- Keeps a strapped-on battery from sliding under a small quadcopter's flat plastic belly.
- Datum: centre of the belly, u across the battery and v along it, as seen from above.
- Battery: 25 (u) x 38 (v) mm, 27 g, centred, changed many times a day. A strap pulls it up against the pad.
- Strap slots in the belly: 2 mm wide, from u ±12.5 outward, 13 mm long.
- Screw heads to be reached from below: 4.4 mm bores at u ±12.75, v ±12.75.
- USB opening to stay free: 11 (u) x 8.8 (v) mm, corners rounded to 1 mm, centred at u 4, v -12.6.
- In a crash the battery pushes sideways with up to 18 N.
- Indoor use, 60 °C in storage.
- 200 a year.

The pad has to grip, so it is rubber: EPDM sheet, 1 mm thick, which stands 60 °C easily and is stuck to the belly. At a friction coefficient of about 0.8, holding 18 N takes 23 N of clamping force, or some 12 N in each side of the strap. A hand can pull that, but it should be tried.

The outline is 18 x 32 mm. At 9 mm from the middle, its long edges stay 1.5 mm clear of the screw bores and 3.5 mm clear of the strap slots. The USB opening takes away one corner. If the cut-out were flush with the opening, a pad stuck on 0.5 mm out of place would reach into it and get in the plug's way. So the cut-out is 13 x 10.8 mm about the same centre: that keeps the rubber 1 mm clear and still leaves about 470 mm². Corners are rounded to 1 mm, so that they don't lift when batteries are slid in and out. Laser cutting makes this shape from sheet without a die, which 200 a year wouldn't repay.

CAD program (CadQuery, mm):

```python
"""Grip pad, seen from above: x is u, y is v. The top face, at z = 1, is stuck to the belly."""

import cadquery as cq

USB_WINDOW = (11, 8.8)
USB_AT = (4, -12.6)
USB_MARGIN = 1  # all round the window, as the pad is stuck on by hand
GRIP, GRIP_THICK, PAD_ROUND = (18, 32), 1, 1

window = (
    cq.Workplane("XY")
    .center(*USB_AT)
    .rect(*[size + 2 * USB_MARGIN for size in USB_WINDOW])
    .extrude(GRIP_THICK)
)

pad = (
    cq.Workplane("XY")
    .rect(*GRIP)
    .extrude(GRIP_THICK)
    .cut(window)
    .edges("|Z")
    .fillet(PAD_ROUND)
)

result = pad
```
